- Middle reduction gear in the greased gearbox of a battery toy: 3.2:1 in, 3.5:1 out, at about 830 rpm.
- Datum: x along the gear's own fixed steel pin, 2 mm thick.
- Driver: a pinion of 10 teeth, module 0.5, 20°, profile shift +0.25, 10.5 mm away, x -6.25 to -1.9.
- Driven: a wheel of 35 teeth, same module, shift -0.25, 11.25 mm away, x -1.7 to 0.3.
- The driver's own disc has face teeth that reach x = -5.15 beside this gear.
- Thrust faces of the housing at x = -4.6 and 1.1.
- Load: up to 13 N mm on the output side, while the toy's safety clutch slips.
- 100,000 a year, quiet enough for a living room.

One acetal moulding carries both sets of teeth, so no joint has to pass the torque. Acetal runs on a steel pin with little grease.

The ratios and centre distances fix 32 teeth for the wheel and 10 for the pinion. The pinion has a profile shift of +0.25, which thickens its roots; the wheel has -0.25, so the distances stay standard. Each tooth is thinned by 0.07 mm for backlash.

The wheel is 2 mm wide, from x = -4.4 to -2.4, which leaves 0.75 mm to the driver's face teeth. The pinion runs on to 0.9 and covers the whole driven wheel. That leaves 0.2 mm of float at each end.

At the pinion the load is 13/2.5 = 5.2 N. With a form factor of 0.25 the root sees 5.2/(2 × 0.5 × 0.25) = 21 MPa, which acetal carries easily. The 2.1 mm bore turns freely on the pin.

CAD program (FreeCAD, mm):

```python
"""Second gear, drawn along z: z here is the brief's x, from the same zero."""

import math

import FreeCAD as App
import Part
from FreeCAD import Vector

PIN_D = 2
MODULE = 0.5
PINION_TEETH = 10
WHEEL_TEETH = (36, 35, 32, 30)


def polar(centre, radius, degrees):
    return Vector(centre[0] + radius * math.cos(math.radians(degrees)), centre[1] + radius * math.sin(math.radians(degrees)), 0)


SHIFT, BACKLASH, GEAR_BORE = 0.25, 0.07, PIN_D + 0.1
SECOND_X = (-4.4, -2.4, 0.9)


def gear_face(teeth, shift):
    """Involute teeth of 20 degrees; one points along +x."""
    pitch, angle = MODULE * teeth / 2, math.radians(20)
    base, root, tip = pitch * math.cos(angle), pitch + MODULE * (shift - 1.25), pitch + MODULE * (shift + 1)
    thick = (MODULE * (math.pi / 2 + 2 * shift * math.tan(angle)) - BACKLASH) / (2 * pitch) + math.tan(angle) - angle

    def point(k, r, side):
        roll = math.acos(min(base / r, 1))
        return polar((0, 0), r, 360 * k / teeth + side * math.degrees(thick - math.tan(roll) + roll))

    start, edges = max(base, root), []
    middle = (start + tip) / 2
    for k in range(teeth):
        if root < base:
            edges.append(Part.makeLine(point(k, root, -1), point(k, start, -1)))
        edges.append(Part.Arc(point(k, start, -1), point(k, middle, -1), point(k, tip, -1)).toShape())
        edges.append(Part.makeLine(point(k, tip, -1), point(k, tip, 1)))
        edges.append(Part.Arc(point(k, tip, 1), point(k, middle, 1), point(k, start, 1)).toShape())
        if root < base:
            edges.append(Part.makeLine(point(k, start, 1), point(k, root, 1)))
        edges.append(Part.makeLine(point(k, root, 1), point(k + 1, root, -1)))
    return Part.Face(Part.Wire(edges))


def spur(teeth, z0, z1):
    profile = gear_face(teeth, SHIFT if teeth == PINION_TEETH else -SHIFT)
    return profile.translated(Vector(0, 0, z0)).extrude(Vector(0, 0, z1 - z0))


back, face, end = SECOND_X
gear = spur(WHEEL_TEETH[2], back, face).fuse(spur(PINION_TEETH, face, end))
gear = gear.cut(Part.makeCylinder(GEAR_BORE / 2, end - back + 2, Vector(0, 0, back - 1)))

result = gear.removeSplitter()
Part.show(result)
```
